A 20 mm cross shaft links the two sides of a gantry and turns at up to 300 rpm. Near each end it needs a support with a 6004 bearing (42 outside, 12 wide), and one of the two supports also holds the gear unit that drives the shaft. Both should be the same piece, 400 a year. Take the gear unit's mounting face as zero, with outward positive. The unit has four M5 threads on a 70 mm circle round the shaft, weighs 5.6 kg with its motor, hangs inward and reacts with up to 43 N m. The seat is a steel pad 58 below the shaft's axis, 56 wide across the shaft and reaching from 14 to 54 outward, with two M6 threads at 34 outward, 20 to each side of the shaft. A coupling begins at 73.

The piece is an angle: an upright plate for bearing and gear unit, and a foot for the two M6 screws. Milling it from one 6061 block lets me hold the bearing's height over the foot, which lines up the shaft.

The upright is 16 thick. The bearing's seat is 12 deep from the gear unit's face, against a shoulder with a 36 hole, so the unit covers the bearing once it is on. It is 70 wide, and four 5.5 holes take the unit's screws from the outer side.

The foot runs outward to 48, away from the unit, and is 10 thick. The reaction of 43 N m over the screws' 40 spacing is at most 1.1 kN each, easy for M6. The unit's overhang tips the foot about the pad's inner edge, at 14, with 5.6 x 9.81 x 0.054 = 3.0 N m. The screws sit 20 beyond that edge, so this adds only 0.15 kN, shared by the two.

Turned half round, the same piece serves the other end.

CAD program (build123d, mm):

```python
"""Shaft stand. Steadies the cross shaft; one of the two also carries the gear unit."""

import math
from build123d import *

X, Y, Z = Vector(1, 0, 0), Vector(0, 1, 0), Vector(0, 0, 1)
SIDES = (-1, 1)
LEAD_IN = 0.5
CLEAR = {3: 3.4, 4: 4.5, 5: 5.5, 6: 6.6, 8: 9, 12: 13}
PRESS = 0.01  # on one ring of each bearing; the other ring slides
SEAT_HOLE = 20
AXLE_W = 58
STAND_T = 16
STAND_W = 70
STAND_FOOT = (48, 10)
STAND_SEAT = 34
SERVO = {40: (30, 46, 8, 25, 4), 60: (50, 70, 14, 30, 5), 80: (70, 90, 19, 35, 6)}
BEARINGS = {6000: (10, 26, 8, 15.1), 6001: (12, 28, 8, 17.1), 6002: (15, 32, 9, 20.4), 6004: (20, 42, 12, 27), 7001: (12, 28, 8, 17.1)}


def block(x, y, z, mode=Mode.ADD):
    """A box between two values on each axis."""
    with Locations(tuple(sum(r) / 2 for r in (x, y, z))):
        Box(*(abs(b - a) for a, b in (x, y, z)), mode=mode)


def boss(d, length, points, along=Z, mode=Mode.ADD):
    """Round bosses that start at the points."""
    with Locations(*(facing(p, along) for p in points)):
        Cylinder(d / 2, length, align=(Align.CENTER, Align.CENTER, Align.MIN), mode=mode)


def holes(d, depth, points, along=Z):
    boss(d, depth, points, along, Mode.SUBTRACT)


def seat(d, depth, point, along=Z):
    """A bearing or pilot bore with its lead-in."""
    holes(d, depth, [point], along)
    with Locations(facing(point, along)):
        Cone(d / 2 + LEAD_IN, d / 2, LEAD_IN, align=(Align.CENTER, Align.CENTER, Align.MIN), mode=Mode.SUBTRACT)


def facing(point, z, x=None):
    """A place at the point whose z axis lies along z."""
    return Plane(point, x or (Y if abs(z.X) > 0.9 else X), z).location


def about(size, middle=0):
    return middle - size / 2, middle + size / 2


def circle(pcd, count=4, start=45):
    turns = [math.radians(start + 360 * k / count) for k in range(count)]
    return [(pcd / 2 * math.cos(t), pcd / 2 * math.sin(t)) for t in turns]


_, outside, width, _ = BEARINGS[6004]
with BuildPart() as stand:
    block((0, STAND_T), about(STAND_W), (-AXLE_W, STAND_W / 2))
    block((0, STAND_FOOT[0]), about(STAND_W), (-AXLE_W, STAND_FOOT[1] - AXLE_W))
    seat(outside - PRESS, width, (0, 0, 0), X)
    holes(outside - 6, STAND_T, [(0, 0, 0)], X)
    holes(CLEAR[5], STAND_T, [(0, y, z) for y, z in circle(SERVO[60][1])], X)
    holes(CLEAR[6], STAND_FOOT[1], [(STAND_SEAT, s * SEAT_HOLE, -AXLE_W) for s in SIDES])

result = stand.part
```
